A flight camera shakes with the motors, so it hangs in soft inserts, one on each side. This is the left one. Datum: the inner face of the camera's side frame, x forward, z up, mm.

- The frame is 4.4 thick. Its window has corners (x, z) at (-13.3, 20.7), (-6.7, 8.8), (10.6, 8.8) and (3, 20.7), with radii 2.3, 5, 2.7 and 5. That is its size at mid-thickness; from there it widens by 3 degrees toward both faces.
- The camera's side stands 1.4 to 1.9 inward of the datum face, as cameras are 19 to 20 wide.
- Two M2 screws enter the camera from outside, 7.2 apart, about x 0.5, z 15.3.
- The camera tilts by hand over at least 40 degrees and must hold its angle in flight.
- The insert must stay in the frame without glue.
- 1,000 a year.

Silicone, compression moulded, is soft enough to damp the camera and grips by friction. The insert is a plug with a flange on the camera's side.

The plug is 0.25 mm larger all round than the window at mid-thickness, 0.13 mm larger than at the inner face, and 3.9 mm deep, so it fits tightly and ends inside the frame. The window's crest bites into it. A 0.5 mm chamfer leads it in. The flange laps the window's edge by 1.2 mm and is 2.1 mm thick. As the camera leaves only 1.4 to 1.9 mm, it squeezes the flange by 0.2 to 0.7 mm; that holds the insert home and the camera at its angle. A 1.7 mm radius domes the flange's edge.

Two opposite curved slots on a 3.6 mm radius let the bare shanks swing through 65 degrees. Each screw's head needs a washer, though, which lies inside the window, and the upper one meets the frame's top edge first. A plain M2 washer, 5 mm across, leaves only 36 degrees, 4 short of the need. The small M2 washer, 4.5 mm across, leaves 44, so only that one may be fitted. At 1.8 mm wide, the slots grip the 2 mm shanks.

CAD program (build123d, mm):

```python
"""Left insert."""

from build123d import *

CHEEK_Y = 13.6
CHEEK_FACE = 2.2
CHEEK_WINDOW = [(-13.3, 20.7, 2.3), (-6.7, 8.8, 5), (10.6, 8.8, 2.7), (3, 20.7, 5)]
INSERT_LAP, INSERT_PLUG, INSERT_GRIP = 1.3, 3.9, 0.25
CAMERA_GAP = 18.6  # the domed flanges squeeze a camera 19 to 20 wide, which holds them home in the cheeks and keeps its tilt
INSERT_FLANGE_T = CHEEK_Y - CHEEK_FACE - CAMERA_GAP / 2
INSERT_EDGE_R, INSERT_LEAD = 1.7, 0.5
INSERT_SLOT_W = 1.8  # grips the shank of an M2 screw; its head bears on a small M2 washer, 4.5 across
TILT_AT, TILT_R, TILT_FROM, TILT_SWEEP = (0.5, 15.3), 3.6, 95, 65  # two opposite slots, for the two screws in each side of the camera


def shape(corners):
    """The face inside an outline of rounded corners."""
    with BuildSketch(mode=Mode.PRIVATE) as sketch:
        with BuildLine():
            FilletPolyline([c[:2] for c in corners], radius=[c[2] for c in corners], close=True)
        make_face()
    face = sketch.sketch.face()
    return face if face.normal_at().Z > 0 else -face


def grown(face, by):
    return Face(face.outer_wire().offset_2d(by))


side = 1

window = shape(CHEEK_WINDOW)
with BuildPart() as insert:
    with BuildSketch(Plane.XZ):
        add(grown(window, INSERT_LAP))
    extrude(amount=INSERT_FLANGE_T, dir=(0, -1, 0))
    fillet(insert.faces().sort_by(Axis.Y)[0].edges(), INSERT_EDGE_R)
    with BuildSketch(Plane.XZ):
        add(grown(window, INSERT_GRIP))
    extrude(amount=INSERT_PLUG, dir=(0, 1, 0))
    chamfer(insert.faces().sort_by(Axis.Y)[-1].edges(), INSERT_LEAD)
    with BuildSketch(Plane.XZ):
        for start in TILT_FROM, TILT_FROM + 180:
            with BuildLine(mode=Mode.PRIVATE) as way:
                CenterArc(TILT_AT, TILT_R, start, TILT_SWEEP)
            SlotArc(way.edge(), INSERT_SLOT_W)
    extrude(amount=INSERT_PLUG, both=True, mode=Mode.SUBTRACT)
    if side < 0:
        mirror(about=Plane.XZ, mode=Mode.REPLACE)

result = insert.part
```
